Each toy drone has two of these rotors, 600,000 a year, turning anticlockwise seen from above and giving 9.5 gf at 29,500 rpm in hover and 13.3 gf at 35,000 rpm, with up to 0.9 mN m of torque. From the motor's front face, a plain 0.8 mm steel shaft stands up 4.5 mm, through a fixed cap 8.1 mm across whose top is at 1.1 mm. The next rotor of the same size turns 44 mm away, a cage post stands 21.1 mm from the axis, and the toy often hits furniture.

The post at 21.1 mm limits the radius. Two blades sweeping 37.9 mm stay 2.1 mm clear of it and 6.1 mm clear of the next rotor. I mould the propeller in PP, which bends in a knock where a brittle plastic would snap.

The outer part of a blade moves faster, so the pitch angle falls from 27° at the root to 12° at the tip. The chord is widest, 5.9 mm, at 8.5 mm radius and narrows to 2.2 mm. The section is about 0.8 mm thick, and its edges keep at least 0.4 mm so that the melt fills them.

A plain shaft leaves only friction to carry the torque: 0.9 mN m at 0.4 mm radius is 2.3 N round the shaft. The bore is 0.73 mm, so it grips with 0.07 mm of interference over about 2.5 mm. The 4.4 mm hub gives it wall to hold that grip. The bore is blind and ends level with the shaft's tip, which sets the hub 0.5 mm above the cap.

CAD program (CadQuery, mm):

```python
"""Right propeller. Turns anticlockwise, seen from above.

The hub's underside lies on z = 0, 1.6 above the motor's front face. MOTOR_Z and PROP_Z are the heights of that face and of the hub's underside above the toy's feet.
"""

import math
import cadquery as cq

MOTOR_Z = 24.5  # front face of the can
SHAFT_D, SHAFT_L = 0.8, 4.5
PROP_Z = 26.1
PROP_HUB_D, PROP_HUB_H = 4.4, 4.7
PROP_BORE = SHAFT_D - 0.07  # the press fit alone carries thrust and torque
BLADE_Z = 2.8
BLADE_T, BLADE_EDGE = 0.85, 0.45  # the edges are thick enough to fill
BLADE = ((1.2, 1.3, 2.6, 27), (4.5, 2.1, 4.5, 26), (8.5, 2.6, 5.9, 21), (12.5, 2.6, 5.8, 17), (16, 2.3, 4.7, 14), (18, 2, 3.6, 13), (18.9, 1.5, 2.2, 12))  # radius, leading edge, chord, pitch angle


def polar(radius, angle):
    return radius * math.cos(math.radians(angle)), radius * math.sin(math.radians(angle))


def blade_edges(lead, chord, pitch):
    """Leading and trailing edge of a blade's section, as (y, z) on its flat underside."""
    along = cq.Vector(*polar(1, pitch))
    nose = cq.Vector(0, BLADE_Z - BLADE_T / 2) + along * lead
    return nose, nose - along * chord


sections = []
for radius, lead, chord, pitch in BLADE:
    nose, tail = blade_edges(lead, chord, pitch)
    land = cq.Vector(0, BLADE_EDGE)
    crown = (nose + tail) * 0.5 + cq.Vector(0, min(BLADE_T, BLADE_EDGE + chord / 8))
    section = (
        cq.Workplane("YZ", origin=(radius, 0, 0))
        .polyline([nose + land, nose, tail, tail + land])
        .threePointArc(crown, nose + land)
        .close()
    )
    sections.append(section.val())
blade = cq.Workplane(obj=cq.Solid.makeLoft(sections))

bore_z = MOTOR_Z + SHAFT_L - PROP_Z
hub = (
    cq.Workplane("XZ")
    .polyline([
        (PROP_BORE / 2 + 0.25, 0), (PROP_HUB_D / 2 - 0.4, 0), (PROP_HUB_D / 2, BLADE_Z - 1.2), (PROP_HUB_D / 2, BLADE_Z + 1.1), (PROP_HUB_D / 2 - 0.7, PROP_HUB_H),
        (0, PROP_HUB_H), (0, bore_z), (PROP_BORE / 2, bore_z), (PROP_BORE / 2, 0.3),
    ])
    .close()
    .revolve(360, (0, 0, 0), (0, 1, 0))
    .edges(cq.selectors.NearestToPointSelector((0, 0, BLADE_Z + 1.1)))
    .fillet(0.8)
)
propeller = hub.union(blade).union(blade.rotate((0, 0, 0), (0, 0, 1), 180))

result = propeller
```
